This lid closes a frameless servo motor inside a robot joint, holds the rotor's rear bearing and carries the brake; 600 are needed a year. Take the motor case's open end as datum, positive away from the motor. The case is 85 mm across with a 65.05 bore and three M2.5 threads on a 72 circle, the windings end at -2, and the bearing, 24 x 5 with a 15 bore, lies from -1 to +4. The brake, 50 across, seats at +6 with two M2.5 screws on a 43 circle and holds 0.7 N m; a drive board stands on posts at +33, and six motor leads of 1.5 mm must come out past the brake. Seen from the board and counted anticlockwise, the case's threads lie at 60, 180 and 300 degrees, the brake's screws at 90 and 270, and the board's plug for the motor leads at 235.

The bearing must run true to the case, so the seat and the spigot that centres the lid have to be concentric. Turning in 6061 gives that, and aluminium carries the motor's heat outward.

The lid is 85 across and 6 thick, with a 65 spigot that enters the case by 1.5 and stays 0.5 off the windings. The bearing is bonded into a 24.02 seat behind a lip with a 21.5 bore, which leaves 0.3 beyond the ring so that the bearing isn't squeezed endways.

Three 2.9 holes on the 72 circle let the board's threaded posts clamp the lid, so no separate screws are needed. The brake's two M2.5 threads see 0.7 / 0.043 = 16 N each. The leads leave in two groups of three, through 5 mm holes 28 from the axis. These clear the brake's rim by 0.5 and have room for a bush.

The model, in CadQuery:

```python
"""Large end shield. The datum, the motor case's open end, lies at z = 63, and z points away from the motor."""

import cadquery as cq

SHIELD_Z = 63
REAR_BEARING_Z = 62
BRAKE_Z = (69, 79.5)
BEARING_D = 24
BEARING_W = 5
BEARING_SEAT = 24.02
LEAD_HOLE = 5
MOTOR_LEAD = 235
LEAD_SPREAD = 10
LEAD_IN = 0.5
LARGE = dict(gear=85, posts=72, stator=65, brake_pcd=43, leads=28)

size = LARGE

lip = REAR_BEARING_Z + BEARING_W + 0.3
part = (
    cq.Workplane("XZ")
    .polyline([
        (BEARING_SEAT / 2, SHIELD_Z - 1.5),
        (size["stator"] / 2, SHIELD_Z - 1.5),
        (size["stator"] / 2, SHIELD_Z),
        (size["gear"] / 2, SHIELD_Z),
        (size["gear"] / 2, BRAKE_Z[0]),
        ((BEARING_D - 2.5) / 2, BRAKE_Z[0]),
        ((BEARING_D - 2.5) / 2, lip),
        (BEARING_SEAT / 2, lip),
    ])
    .close()
    .revolve(360, (0, 0, 0), (0, 1, 0))
)
part = part.faces("<Z").edges("%CIRCLE").chamfer(LEAD_IN)
part = part.faces(">Z").edges(cq.selectors.RadiusNthSelector(-1)).chamfer(LEAD_IN)

part = (
    part.faces(">Z").workplane(origin=(0, 0, BRAKE_Z[0]))
    .polarArray(size["posts"] / 2, 60, 360, 3).hole(2.9)
    .polarArray(size["brake_pcd"] / 2, 90, 360, 2).hole(2.5)
    # Two ways out of a motor, each for three of its six leads.
    .polarArray(size["leads"], MOTOR_LEAD - LEAD_SPREAD, 2 * LEAD_SPREAD, 2).hole(LEAD_HOLE)
)

result = part
```
